Where a motor coil turns over the end of its tooth, something must keep the wire off the iron and guide it.

- Tooth: 10.5 mm wide, its winding space 34.5 to 51.5 mm from the motor's axis, with a flat end. At 51 mm on its centreline is a 2.6 mm hole.
- Coil: 31 turns of 1.4 mm wire, wound under tension. Above the tooth's end it stands about 7 mm high at its inner end and 11.5 mm at its outer end.
- Slot liners stand 3 mm out of the iron on both flanks.
- Rotor bore: radius 32.5 mm. The next tooth is 30 degrees away.
- At one end of the motor a circuit board rests on these pieces, 13 mm above the iron.
- The same piece should serve both ends. 144,000 a year, flame-retardant.

Shaped like half a bobbin, the piece has a saddle for the wire to turn on and a wall at each end to stop the layers sliding off. At 144,000 a year it is injection-moulded. Glass-filled PBT is stiff enough for the winding tension, and the V0 grade gives the flame rating.

The saddle is as wide as the tooth and 4 mm high, so the wire turns above the 3 mm liner ends, over 1 mm corners. The inner wall is 7.5 mm high and 1.6 mm thick, just above the coil there, and stays outside the rotor bore. The outer wall is 13 mm high, so its top also carries the board. At 24 mm wide it clears its neighbour.

One drafted peg, 2.5 mm across and 2.5 mm long, places the piece until the coil ties it down. A pocket 2.2 mm deep in the underside leaves 1.8 mm of saddle above it, so most of the saddle is thin enough not to sink. Over the peg it stays solid, 4 mm thick; a slight sink there lies under the wire and does no harm.

CAD program (build123d, mm):

```python
"""Tooth insulator. Covers the end of one tooth: x is outward, z = 0 lies on the stack."""

import functools
import math
from build123d import *

TOOTH_W = 10.5
TIP_BACK = 34.5
YOKE_AT = 51.5
PEG_D = 2.5
PEG_L = 2.5
PEG_AT = 51
SADDLE_H, SADDLE_R, SADDLE_POCKET = 4, 1, (12, 6.5, 2.2)
INNER_WALL, OUTER_WALL = (1.6, 14, 7.5), (1.8, 24, 13)  # thick, wide, high
UP = (Align.CENTER, Align.CENTER, Align.MIN)


def tan(degrees):
    return math.tan(math.radians(degrees))


@functools.cache
def peg(d, length, slope):
    """A drafted boss or core pin, d across at z = 0."""
    with BuildPart() as cone:
        Cone(d / 2, d / 2 - length * tan(slope), length, align=UP)
    return cone.part


def flipped(x, y, z, turn=0):
    """Places a feature upside down."""
    return Location((x, y, z), (0, 0, turn)) * Location((0, 0, 0), (180, 0, 0))


with BuildPart() as insulator:
    with BuildSketch(Plane.YZ.offset(TIP_BACK - 0.5)) as saddle:
        Trapezoid(TOOTH_W, SADDLE_H, 89, align=(Align.CENTER, Align.MIN))
        fillet(saddle.vertices().group_by(Axis.Y)[-1], SADDLE_R)
    extrude(amount=YOKE_AT - TIP_BACK + 1)
    for (thick, wide, high), x in ((INNER_WALL, TIP_BACK - INNER_WALL[0] / 2), (OUTER_WALL, YOKE_AT + OUTER_WALL[0] / 2)):
        with BuildSketch():
            with Locations((x, 0)):
                Rectangle(thick, wide)
        extrude(amount=high, taper=0.7)
    with BuildSketch():
        with Locations(((TIP_BACK + PEG_AT - PEG_D / 2) / 2, 0)):
            RectangleRounded(*SADDLE_POCKET[:2], SADDLE_R)
    extrude(amount=SADDLE_POCKET[2], taper=1, mode=Mode.SUBTRACT)
    with Locations(flipped(PEG_AT, 0, 0)):
        add(peg(PEG_D, PEG_L, 1))

result = insulator.part
```
